The vertical ram that carries our pipetting tools is open on three sides. I need a cover over its latch, solenoid and actuator.

Measure from the tool's axis at the ram's underside, x toward the rail, z up. The ram's foot spans x -22 to 23 and y ±46, is 8 mm thick, and has 2 mm corner radii. A 6 mm aluminium plate stands on it at x 17 to 23. Its side edges, at y ±46 up to z = 173, are free for fixing. Everything inside stays within the foot's outline, except one square corner of the solenoid, at x = -21.5 and y = -46 from z = 19 to 33, which stands out past the foot's rounded corner. A cable chain leaves upward.

Tools are pulled against z = 0, so stay above that. The ram slides through a fixed housing with inner faces at x = -24.5 and y ±55.5; frame ribs start at x = 27. At the lowest position the housing's bottom edge is level with z = 160, and no opening may show there.

The cover goes on after the ram is on its rail. It carries no load and is wiped with 70% ethanol. We need 300 a year.

Three sides need covering, and the part must slide on past a mounted ram. That makes it a channel, open toward the rail and at the top, where the chain leaves.

I cut it from 5052 aluminium sheet, bend it twice and powder coat it. At 300 a year this needs no tool of its own. Along x, only 2.5 mm lies between the foot and the housing, so the sheet is 1 mm thick and leaves a 1.5 mm running gap. The inside bend radius is 1 mm, which clears the foot's 2 mm corners.

The inside is 93 mm wide, which leaves 0.5 mm on each side of the foot. At the foot's own 92 mm the cover would not slide on freely: some 0.07 mm of powder coat on each leg would have no room, and the solenoid's square corner would cut 0.1 mm into the bend. At 93 mm that corner clears the bend by 0.3 mm, or 0.2 mm once it is coated. The screws draw the legs in against the plate. This bows the front out by some 0.2 mm, which the running gap allows.

The cover runs from z = 1 to z = 175. The lower edge stays 1 mm clear of the tool's top. The upper edge is still 15 mm inside the housing when the ram is fully down. The legs end at x = 24.5, 2.5 mm short of the ribs.

Two 3.4 mm holes in each leg, at z = 60 and 160, take M3 screws into the plate's edges. They sit at x = 20, the middle of the plate's thickness.

CAD program (build123d, mm):

```python
"""Skirt."""

from build123d import *

LEFT, RIGHT, FRONT, BACK, DOWN, UP = (-1, 0, 0), (1, 0, 0), (0, -1, 0), (0, 1, 0), (0, 0, -1), (0, 0, 1)
UNDER = (Align.CENTER, Align.CENTER, Align.MAX)
CUT = Mode.SUBTRACT
BACK_Y = 252
SKIN = 1.5
WALL = 2.5
BASE_HALF, BASE_FRONT, BASE_Z, BASE_TOP, DECK_TOP = 283, -242, 36, 46, 49
WING_X = 350
BEARER_YS = (-185, 190)
SITE_PITCH, ROW_YS = 140, (-142, 15)
SITE_XS = [SITE_PITCH * (k - 2.5) for k in range(6)]
PEG_L = 8
NEST_X = 64.05
NEST_Y = 43.05
PLATE_L = 127.76
PLATE_W = 85.48
PLATE_R = 3.2
HOLDER_H = 6
CLIP_T = 0.5
CLIP_X = -43
CLIP_Y = -49.5
CLIP_HOLES = (8, 15)
CORNER_CLIP_HOLES = [(9.5, -0.5), (14, 4)]
FACE_Y = 136
COLUMN_TOP = 351
COLUMN_T = 2
COLUMN_SCREW_X = 272
COVER_BACK = 212
ARCH_Z = 478
FAN_AT, INLET_AT, USB_AT, EARTH_AT = (194, 290), (215, 105), (215, 185), (170, 100)  # y, z on the column's left side
SUPPLY_AT, BOARD_AT, BOARD_L, BOARD_W, BOARD_T, BOARD_LIFT = (-110, 130), (90, 230), 170, 110, 1.6, 12
BOARD_HOLES = [(x * (BOARD_L / 2 - 5), y * (BOARD_W / 2 - 5)) for x in (-1, 0, 1) for y in (-1, 1)]
CAP_BACK = -229.5
TRACK_WEB = 4
TRACK_FLOOR = 51
TRACK_BACK = -208
ROLLER_D = 16
SWITCH_T = 6.4
RAIL_Z = 382
SEAT = 26.5
RAIL_PITCH = 40
CARRIAGE_H = 16
CARRIAGE_HOLES = 12.5
BEAM_LOW = COLUMN_TOP - RAIL_Z
BEAM_HIGH = 37
BEAM_D = 36
X_HALF, Y_HALF, Z_HALF, Z_UP = 500, 119, 80, 20
X_RAIL = 1080
Y_RAIL = 300
Z_RAIL = 220
X_PULLEY = 540
Y_PULLEY = 158
PULLEY_Y = 60
PULLEY_R = 6.11
BELT_T = 0.63
BELT_BACK = PULLEY_Y - PULLEY_R - BELT_T
MOUNT_T = 4
MOUNT_Y = 23
NEMA17_HOLES = 15.5
NEMA11_HOLES = 11.5
SADDLE_TOP = SEAT + 3
POST_X = 22.5
POSTS = [(16.5, 11), (-13.75, 7)]
SENSOR_Y = 21.5
LOCK_T = 0.8
CHAIN_Z = -22
CHAIN_R = 18
CHAIN_LINK = 10
CHAIN_WALL = 1.5
TOW_T = 2
BRIDGE_X = -392
BRIDGE_HALF = 32
BRIDGE_TOP = 484
Y_MID = -57
BRIDGE_BACK, SPINE_X = FACE_Y + SEAT - SADDLE_TOP, SEAT - BRIDGE_HALF
LEG_FRONT, LEG_BACK = -226, -216
ROOT_T = 8
HOOD_SEAM = 430
HEAD_Y = 35
HEAD_HALF = 57
HEAD_LEFT = -26
HEAD_SEAM = 642
HEAD_TOP = 659
FRAME_RIGHT = 51
FRAME_SEAT = 39
FRAME_STEP = 37
FRAME_RIB = 27
HEAD_X = BRIDGE_X + SPINE_X - SADDLE_TOP - FRAME_RIGHT
Z_MID = 462
Z_MOTOR = 612
Z_CHAIN_AT = (32, 430)
RAM_Z, RAM_HALF, RAM_LEFT, RAM_PLATE, RAM_RIGHT, RAM_SKIRT, RAM_TOP = 320, 46, -22, 17, FRAME_SEAT - CARRIAGE_H, 175, 262
SKIRT_PLAY = 0.5  # on each side of the foot, for the powder coat and the solenoid's corner
SHELF_Z = 33
SHELF_T = 8
NUT_SHELF_TOP = RAM_TOP - 3
LATCH_T = 2
SOLENOID_X = -13.5
SOLENOID_Y = -31
SOLENOID_Z = SHELF_Z - 8
RACK_Y = 26
RACK_T = 6
RACK_PITCH = 28
RACK_GAP = 47.5
HANGER_SLEEVE = 3
TOOL_Z = 185
TOOL_L = 92
TOP_T = 4
HANGER_Z = -13
HOOK_YS = (-27, 27)
BLOCK_TOP = -37
YOKE_T = 7
RETAINER_T = 2
STROKE = 22
EJECT = 4
EJECTOR_RODS = [(-6.5, 27), (6.5, -27)]
YOKE_Z = -TOP_T - YOKE_T
EJECTOR_HEAD = YOKE_Z - STROKE + EJECT - 3  # the yoke meets these heads near the end of its stroke


def frame(at, x_dir, z_dir):
    return Location(Plane(at, x_dir, z_dir))


def sites(way, points):
    return [Location(Plane(p, z_dir=way)) for p in points]


def square(half):
    return [(a, b) for a in (-half, half) for b in (-half, half)]


def rail_holes(length):
    count = (length - 12) // RAIL_PITCH + 1
    return [RAIL_PITCH * (k - (count - 1) / 2) for k in range(count)]


HERE, BRIDGE, HEAD = Location(), Pos(BRIDGE_X, 0, 0), Pos(HEAD_X, HEAD_Y, 0)
RAM = HEAD * Pos(0, 0, RAM_Z)
X_AXIS = frame((0, FACE_Y + SEAT, RAIL_Z), RIGHT, FRONT)
Y_AXIS = BRIDGE * frame((SPINE_X, Y_MID, RAIL_Z), FRONT, LEFT)
Z_AXIS = HEAD * frame((FRAME_SEAT, 0, Z_MID), UP, LEFT)
SLIDES = [X_AXIS * Pos(BRIDGE_X, 0, 0), Y_AXIS * Pos(Y_MID - HEAD_Y, 0, 0), Z_AXIS * Pos(Z_HALF - Z_UP, 0, 0)]
MOTORS = [X_AXIS * Pos(X_PULLEY, PULLEY_Y, 0), Y_AXIS * Pos(-Y_PULLEY, PULLEY_Y, 0)]
IDLERS = [X_AXIS * Pos(-X_PULLEY, PULLEY_Y, 0), Y_AXIS * Pos(Y_PULLEY, PULLEY_Y, 0)]
SENSORS = [X_AXIS * Pos(20 - X_HALF, SENSOR_Y, 0), Y_AXIS * Pos(10 - Y_HALF, SENSOR_Y, 0), Z_AXIS * Pos(Z_HALF, SENSOR_Y, 0)]
WINGS = [Pos(x, 0, 0) for x in (-WING_X, WING_X)]
GREY_SITES = [Pos(x, ROW_YS[0], DECK_TOP) for x in SITE_XS] + [Pos(354, 141, BASE_TOP + PEG_L)]  # the last is a spare, standing on its pegs
BLACK_SITES = [Pos(x, ROW_YS[1], DECK_TOP) for x in SITE_XS[1:]]
SEATED = Pos(NEST_X - PLATE_L / 2, NEST_Y - PLATE_W / 2, HOLDER_H)  # a plate against the back and right guides
CORNER = SEATED * Pos(PLATE_R - PLATE_L / 2, PLATE_R - PLATE_W / 2) * Rot(0, 0, -45) * Pos(0, -PLATE_R)  # its front left corner, y toward it
RACK = Pos(SITE_XS[0], RACK_Y, 0)
RACK_XS = [RACK_PITCH * (k - 2) for k in range(5)]
RACK_SIDES = [RACK * Rot(0, 0, turn) for turn in (0, 180)]
TOOLS = [RACK * Pos(x, 0, TOOL_Z) for x in RACK_XS[::2]] + [RAM]  # the one in use is left of the bridge
FAN = frame((COLUMN_T - BASE_HALF, *FAN_AT), BACK, RIGHT)
INLET, USB = (frame((-BASE_HALF, *at), FRONT, LEFT) for at in (INLET_AT, USB_AT))
EARTHS = [frame((COLUMN_T - BASE_HALF, *EARTH_AT), BACK, RIGHT), frame((-220, BACK_Y - COLUMN_T, 150), RIGHT, FRONT), frame((BASE_HALF - COLUMN_T, EARTH_AT[0], 200), FRONT, LEFT),
          frame((-100, FACE_Y + SKIN, BASE_TOP + 11), LEFT, BACK), Pos(-200, 160, BASE_TOP)]
SUPPLY = frame((SUPPLY_AT[0], BACK_Y - COLUMN_T, SUPPLY_AT[1]), LEFT, FRONT)
BOARD = frame((BOARD_AT[0], BACK_Y - BOARD_LIFT, BOARD_AT[1]), RIGHT, FRONT)
SWITCH = frame((2.5, BASE_FRONT + 14, BASE_Z - 3), RIGHT, DOWN)
ROLLER = BRIDGE * frame((0, LEG_FRONT, TRACK_FLOOR + ROLLER_D / 2), RIGHT, FRONT)

class Chain:
    def __init__(self, place, height, width, radius, half, spare, at):
        self.place, self.height, self.width, self.radius, self.half, self.spare, self.at = place, height, width, radius, half, spare, at

CHAINS = [Chain(X_AXIS * frame((0, BEAM_HIGH, CHAIN_Z), LEFT, BACK), 15, 22, CHAIN_R, X_HALF, CHAIN_LINK, -BRIDGE_X),
          Chain(Y_AXIS * frame((0, BEAM_HIGH, CHAIN_Z), RIGHT, BACK), 15, 22, CHAIN_R, Y_HALF, CHAIN_LINK, Y_MID - HEAD_Y),
          Chain(HEAD * frame((FRAME_SEAT, *Z_CHAIN_AT), UP, LEFT), 8, 11, (FRAME_SEAT - RAM_PLATE) / 2, Z_HALF, 22, Z_HALF - Z_UP)]
CHAIN_ENDS = [end for c in CHAINS for end in (c.place, c.place * Pos(c.at, 0, 2 * c.radius))]

class Screws:
    def __init__(self, kind, d, length, places, frames):
        self.kind, self.d, self.length, self.places, self.frames = kind, d, length, places, frames

CAP, BUTTON, SUNK, TAPPING = "ISO4762", "ISO7380", "ISO10642", "TAPPING"
CLEARANCE = {2: 2.4, 2.2: 2.5, 2.5: 2.9, 2.9: 3.3, 3: 3.4, 4: 4.5, 5: 5.5}
HEADS = {CAP: {2: (3.8, 2), 2.5: (4.5, 2.5), 3: (5.5, 3), 4: (7, 4), 5: (8.5, 5)}, BUTTON: {3: (5.7, 1.65), 4: (7.6, 2.2)}, TAPPING: {2.2: (4.2, 1.8), 2.9: (5.5, 2.4)}}


def screws(kind, d, length, way, points, frames=(HERE,)):
    return Screws(kind, d, length, sites(way, points), frames)


def on_axis(axis, points):
    return [(axis * Pos(p)).position for p in points]


LONG_SPACERS = sites(FRONT, [(x, FACE_Y + SEAT, z) for x, z in ((-597, 412), (574, 412), (-573, 367), (573, 367))]) + sites(LEFT, on_axis(Y_AXIS, [(x, -26, 0) for x in (-140, 0, 115)]))
SHORT_SPACERS = sites(BACK, [(x, FACE_Y + SEAT + BEAM_D, z) for x in (-480, 0, 480) for z in (367, 400)]) + sites(DOWN, [(x, 180, COLUMN_TOP) for x in (-545, -325, 325, 545)])
LONG_SPACER, SHORT_SPACER = 25, 12
SCREWS = {
    "Base screw": screws(SUNK, 5, 20, UP, [(x, y, BASE_TOP) for x in (-260, -60, 60, 260) for y in BEARER_YS]),
    "Wing screw": screws(SUNK, 5, 20, UP, [(x, y, BASE_TOP) for x in (-25, 25) for y in BEARER_YS], WINGS),
    "Deck screw": screws(SUNK, 3, 10, UP, [(x, y, DECK_TOP) for x in (-235, 235) for y in (-165, 40)]),
    "Wing deck screw": screws(SUNK, 3, 10, UP, [(x, y, DECK_TOP) for x in (-25, 25) for y in (-165, 40)], WINGS),
    "Column screw": screws(CAP, 5, 10, UP, [(x, y, BASE_TOP + COLUMN_T) for x in (-COLUMN_SCREW_X, COLUMN_SCREW_X) for y in (158, 236)]),
    "Beam screw": screws(CAP, 5, 10, DOWN, [(x, y, COLUMN_TOP - COLUMN_T) for x in (-COLUMN_SCREW_X, COLUMN_SCREW_X) for y in (173, 189)]),
    "Panel screw": screws(BUTTON, 4, 6, FRONT, [(x, FACE_Y, z) for x in (-257, 257) for z in (124, 276)]),
    "Back screw": screws(BUTTON, 4, 8, BACK, [(x, BACK_Y, z) for x in (-257, 257) for z in (70, 220, 330)]),
    "Supply screw": screws(BUTTON, 3, 4, DOWN, [(x, y, -COLUMN_T) for x in (-58.5, 58.5) for y in (-38.5, 38.5)], [SUPPLY]),
    "Board screw": screws(BUTTON, 3, 6, UP, [(x, y, BOARD_T) for x, y in BOARD_HOLES], [BOARD]),
    "Fan screw": screws(BUTTON, 4, 35, DOWN, [(x, y, -COLUMN_T) for x, y in square(25)], [FAN]),
    "Socket screw": screws(BUTTON, 3, 6, UP, [(x, 0, 0) for x in (-14, 14)], [USB]),
    "Base earth screw": screws(BUTTON, 4, 20, DOWN, [EARTHS[4].position + Vector(0, 0, BASE_Z - BASE_TOP)]),
    "X rail screw": screws(CAP, 3, 10, UP, [(x, 0, 5.5) for x in rail_holes(X_RAIL)], [X_AXIS]),
    "Y rail screw": screws(CAP, 3, 10, UP, [(x, 0, 5.5) for x in rail_holes(Y_RAIL)], [Y_AXIS]),
    "Z rail screw": screws(CAP, 3, 10, UP, [(x, 0, 5.5) for x in rail_holes(Z_RAIL)], [Z_AXIS]),
    "Chain screw": screws(BUTTON, 3, 6, UP, [(x, 0, CHAIN_WALL) for x in (-3.5, 3.5)], CHAIN_ENDS),
    "Sensor screw": screws(CAP, 2.5, 12, UP, [(x, 0, 7) for x in (-9, 9)], SENSORS),
    "Motor screw": screws(BUTTON, 3, 8, UP, [(x, y, MOUNT_T) for x, y in square(NEMA17_HOLES)], MOTORS),
    "Mount screw": screws(CAP, 4, 10, UP, [(x, MOUNT_Y - PULLEY_Y, MOUNT_T) for x in (-12, 12)], MOTORS),
    "X tension screw": screws(CAP, 4, 10, UP, [(x, MOUNT_Y - PULLEY_Y, MOUNT_T) for x in (12, 28)], IDLERS[:1]),
    "Y tension screw": screws(CAP, 4, 10, UP, [(x, MOUNT_Y - PULLEY_Y, MOUNT_T) for x in (-12, -28)], IDLERS[1:]),
    "Saddle screw": screws(CAP, 3, 8, UP, [(x, y, CARRIAGE_H + 4.5) for x, y in square(CARRIAGE_HOLES)], SLIDES[:2]),
    "Clamp screw": screws(CAP, 3, 12, BACK, [(x, BELT_BACK + 5 + TOW_T, 19.5) for x in (-8, 8)], SLIDES[:2]),
    "Post screw": screws(CAP, 4, 16, UP, [(x, y, SADDLE_TOP + ROOT_T) for x in (-POST_X, POST_X) for y, _ in POSTS], SLIDES[:2]),
    "Cover screw": Screws(BUTTON, 3, 6, [p * Pos(0, 0, LONG_SPACER + SKIN) for p in LONG_SPACERS] + [p * Pos(0, 0, SHORT_SPACER + SKIN) for p in SHORT_SPACERS], [HERE]),
    "Arch screw": screws(BUTTON, 3, 10, BACK, [(x, COVER_BACK, ARCH_Z + 7) for x in (-540, -180, 180, 540)]),
    "Track screw": screws(SUNK, 4, 12, UP, [(x, TRACK_BACK - 8, TRACK_FLOOR) for x in (-WING_X, -240, -80, 80, 240, WING_X)]),
    "Fascia screw": screws(TAPPING, 2.9, 12, BACK, [(x, BASE_FRONT + TRACK_WEB, 76) for x in range(-560, 561, 224)]),
    "Cap screw": screws(BUTTON, 3, 12, BACK, [(x, CAP_BACK, 87) for x in (-540, -180, 180, 540)]),
    "Bracket screw": screws(CAP, 3, 10, DOWN, [(x, BASE_FRONT + 14, BASE_Z - 3) for x in (-25, 25)]),
    "Switch screw": screws(CAP, 2, 10, UP, [(x, 0, SWITCH_T) for x in (-4.75, 4.75)], [SWITCH]),
    "Spine screw": screws(SUNK, 5, 16, DOWN, [(SPINE_X + x, y, COLUMN_TOP - ROOT_T) for x in (11, 26) for y in (83, 110)], [BRIDGE]),
    "Leg screw": screws(SUNK, 5, 20, FRONT, [(SPINE_X + BEAM_D / 2, LEG_FRONT, RAIL_Z + y) for y in (BEAM_LOW + 5, BEAM_HIGH - 5)], [BRIDGE]),
    "Roller screw": screws(CAP, 5, 25, UP, [(0, 0, 6)], [ROLLER]),
    "Nose screw": screws(TAPPING, 2.9, 19, BACK, [(x, LEG_BACK, 435) for x in (4, 20)], [BRIDGE]),
    "Crown screw": screws(TAPPING, 2.9, 8, DOWN, [(0, y, BRIDGE_TOP - SKIN) for y in (-190, -60, 60)], [BRIDGE]),
    "Hood screw": Screws(BUTTON, 3, 8, sites(RIGHT, [(BRIDGE_HALF, (LEG_FRONT + LEG_BACK) / 2, 424)]) + sites(LEFT, [(-BRIDGE_HALF, BRIDGE_BACK - ROOT_T / 2, HOOD_SEAM + 7)]), [BRIDGE]),
    "Z bracket screw": screws(CAP, 4, 12, LEFT, [(FRAME_SEAT - 5, y, Z_MOTOR + 15) for y in (-27, 27)], [HEAD]),
    "Z motor screw": screws(CAP, 3, 8, DOWN, [(x, y, Z_MOTOR - 5) for x, y in square(NEMA17_HOLES)], [HEAD]),
    "Housing screw": screws(BUTTON, 3, 8, BACK, [((FRAME_RIB + FRAME_STEP) / 2, HEAD_HALF, z) for z in (370, 490, 610)], [HEAD]),
    "Lid screw": screws(TAPPING, 2.9, 9.5, BACK, [(x, HEAD_HALF, HEAD_SEAM - 6) for x in (-12, 14)], [HEAD]),
    "Dome screw": screws(TAPPING, 2.9, 9.5, DOWN, [(HEAD_LEFT + 9, y, HEAD_TOP - WALL) for y in (-10, 10)], [HEAD]),
    "Ram screw": screws(BUTTON, 3, 10, UP, [(x, y, FRAME_SEAT - RAM_PLATE + LOCK_T) for x, y in square(CARRIAGE_HOLES)], SLIDES[2:]),
    "Foot screw": screws(SUNK, 3, 16, DOWN, [(RAM_PLATE + 3, y, 0) for y in (-34, 0, 34)], [RAM]),
    "Shelf screw": screws(SUNK, 4, 16, RIGHT, [(RAM_RIGHT, y, SHELF_Z + SHELF_T / 2) for y in (-30, 30)], [RAM]),
    "Nut shelf screw": screws(SUNK, 4, 16, RIGHT, [(RAM_RIGHT, y, NUT_SHELF_TOP - SHELF_T / 2) for y in (-14, 14)], [RAM]),
    "Nut screw": screws(CAP, 3, 10, UP, [(0, y, NUT_SHELF_TOP + 3.5) for y in (-8, 8)], [RAM]),
    "Actuator screw": screws(CAP, 2.5, 10, DOWN, [(x, y, SHELF_Z) for x, y in square(NEMA11_HOLES)], [RAM]),
    "Solenoid screw": screws(CAP, 3, 10, UP, [(SOLENOID_X, SOLENOID_Y + y, SHELF_Z + SHELF_T + LOCK_T) for y in (-7.5, 7.5)], [RAM]),
    "Latch screw": screws(CAP, 3, 6, BACK, [(SOLENOID_X, LATCH_T, SOLENOID_Z)], [RAM]),
    "Skirt screw": Screws(BUTTON, 3, 6, [p for side in (-1, 1) for p in sites((0, side, 0), [(RAM_PLATE + 3, side * (RAM_HALF + SKIRT_PLAY + 1), z) for z in (60, 160)])], [RAM]),
    "Rack screw": screws(SUNK, 3, 12, DOWN, [(x, -RACK_GAP - RACK_T / 2, DECK_TOP) for x in (-42, -14, 14, 42)], RACK_SIDES),
    "Hook screw": screws(SUNK, 3, 8, DOWN, [(0, y, -TOP_T) for y in HOOK_YS], TOOLS),
    "Retainer screw": screws(BUTTON, 3, 8, UP, [(x, y, BLOCK_TOP + RETAINER_T) for x, y in ((-6.5, 9), (6.5, -9))], TOOLS),
    "Ejector screw": screws(CAP, 3, 45, UP, [(x, y, EJECTOR_HEAD) for x, y in EJECTOR_RODS], TOOLS),
    "Block screw": Screws(SUNK, 3, 16, [p for side in (-1, 1) for p in sites((0, side, 0), [(side * 6.5, side * TOOL_L / 2, -55)])], TOOLS),
    "Hanger screw": Screws(CAP, 3, 10, [p for side in (-1, 1) for p in sites((0, side, 0), [(0, side * (TOOL_L / 2 + HANGER_SLEEVE), HANGER_Z)])], TOOLS),
    "Grey clip screw": screws(TAPPING, 2.2, 5, UP, on_axis(CORNER, [(x, y, CLIP_T) for x, y in CORNER_CLIP_HOLES]), GREY_SITES),
    "Black clip screw": screws(TAPPING, 2.2, 5, UP, [(CLIP_X - x, CLIP_Y, HOLDER_H + CLIP_T) for x in CLIP_HOLES], BLACK_SITES),
}


def bore(places, d, depth):
    with Locations(*places):
        Cylinder(d / 2, depth, align=UNDER, mode=CUT)


def places(name, own=None):
    """Where these screws sit: in their own frame, or all of them as seen from the frame own."""
    s = SCREWS[name]
    return s.places if own is None else [own.inverse() * f * p for f in s.frames for p in s.places]


def clear(*names, own=None, counterbore=0):
    for name in names:
        s, at = SCREWS[name], places(name, own)
        bore(at, CLEARANCE[s.d], s.length)
        if s.kind == SUNK:
            with Locations(*at):
                Cone(0, 1.12 * s.d, 1.12 * s.d, align=UNDER, mode=CUT)
        if counterbore:
            bore([p * Pos(0, 0, counterbore) for p in at], HEADS[CAP][s.d][0] + 1, counterbore)


def folded(plane, points, start, end, t=SKIN, radius=None):
    """Sheet bent along points, its middle line on plane, from start to end along the plane's normal."""
    with BuildPart() as sheet:
        with BuildSketch(plane.offset(start)):
            with BuildLine():
                FilletPolyline(*points, radius=(radius or t) + t / 2)
            trace(line_width=t)
        extrude(amount=end - start, dir=plane.z_dir)
    return sheet.part


x, y = RAM_LEFT - 0.5, RAM_HALF + SKIRT_PLAY + 0.5
with BuildPart() as skirt:
    add(folded(Plane.XY, [(RAM_RIGHT + 1.5, -y), (x, -y), (x, y), (RAM_RIGHT + 1.5, y)], 1, RAM_SKIRT, 1))
    clear("Skirt screw")

result = skirt.part
```
